Six castor trolleys a year carry the feet of a moving truss. Upright 4 mm wires from the truss turn in two level decks; this is the top one.

Datum: midway between the two floor-strut wires, x outward.
- Wires at (0, ±96), (102, ±46) and (102, 0). The one at (0, -96) is locked in a pressed bush instead, which needs a 7 mm hole.
- The lower deck holds the same wires 74 mm below.
- Six 8 mm pillars with M4 threads support the deck at (2, ±56), (50, ±70) and (98, ±23). The turning wires' set collars, 10 mm across, rest on the deck's top face and carry the downward push into it. Struts pass close above, so besides these collars and the bush's head nothing may stand up there.
- The floor struts leave inward. Their low parts begin 40 mm from their wires.

The worst wire pushes sideways with 185 N and down with 115 N. Indoor floor; the audience sees this part.

Six flat plates with many holes suit a laser. I cut them from 4 mm 6061 and ream the wire holes afterwards, because a laser edge is too rough to turn in. Anodising gives a clean finish without filling the holes.

Sideways, 185 N on a 4 mm wire in 4 mm of plate is about 12 MPa, so four of the wire positions run directly in 4.1 mm holes. Only the fifth is opened to 7 mm for its bush. All five have a small lead-in on top.

The outline is a trapezoid that follows the wires: 216 mm wide at the inner edge, 102 mm at the outer one and 118 mm deep, with 3 mm corners. The edges stay 7 to 8 mm from the wires' centres. At the inner edge that also keeps the deck well back from the struts' low parts.

The six pillar holes are countersunk to 9 mm, so their M4 screws end flush.

The model, in build123d:

```python
"""Upper deck."""

from math import isclose
from build123d import *

CLEAR = {3: 3.4, 4: 4.5}
LEAD_IN = 0.4
WIRE_BORE = 4.1
DECK_T = 4
UPPER_DECK = [(-8, 108), (110, 51)]
FLOOR_PIVOT_Y, RISER_PIVOT_X, RISER_PIVOT_Y = 96, 102, 46
PIVOTS = [(0, FLOOR_PIVOT_Y), (0, -FLOOR_PIVOT_Y), (RISER_PIVOT_X, RISER_PIVOT_Y), (RISER_PIVOT_X, -RISER_PIVOT_Y), (RISER_PIVOT_X, 0)]
PILLAR_X, PILLAR_PITCH = 2, 48
PILLARS = [(PILLAR_X + k * PILLAR_PITCH, s * y) for k, y in enumerate((56, 70, 23)) for s in (1, -1)]
NODE_BUSH_D = 7


def mirrored(half):
    """An anticlockwise outline from its left half."""
    return [(x, -y) for x, y in half] + half[::-1]


def mouths(part, d, *heights):
    """The rims of a part's bores of one diameter, where they take a lead-in."""
    return [e for e in part.edges().filter_by(GeomType.CIRCLE) if isclose(2 * e.radius, d) and round(e.arc_center.Z, 3) in heights]


def deck_sketch(corners):
    with BuildSketch() as deck:
        Polygon(*mirrored(corners), align=None)
        fillet(deck.vertices(), 3)
        with Locations(*PILLARS):
            Circle(CLEAR[4] / 2, mode=Mode.SUBTRACT)
    return deck.sketch


SUNK_M4_D = 9  # ISO 10642

outline = deck_sketch(UPPER_DECK)
with BuildPart() as deck:
    extrude(outline, DECK_T)
    with Locations(*PIVOTS):
        Hole(WIRE_BORE / 2)
    with Locations((*PIVOTS[1], DECK_T)):
        CounterSinkHole(NODE_BUSH_D / 2, NODE_BUSH_D / 2 + LEAD_IN, counter_sink_angle=90)
    with Locations(*[(x, y, DECK_T) for x, y in PILLARS]):
        CounterSinkHole(CLEAR[4] / 2, SUNK_M4_D / 2, counter_sink_angle=90)
    chamfer(mouths(deck, WIRE_BORE, DECK_T), LEAD_IN)

result = deck.part
```
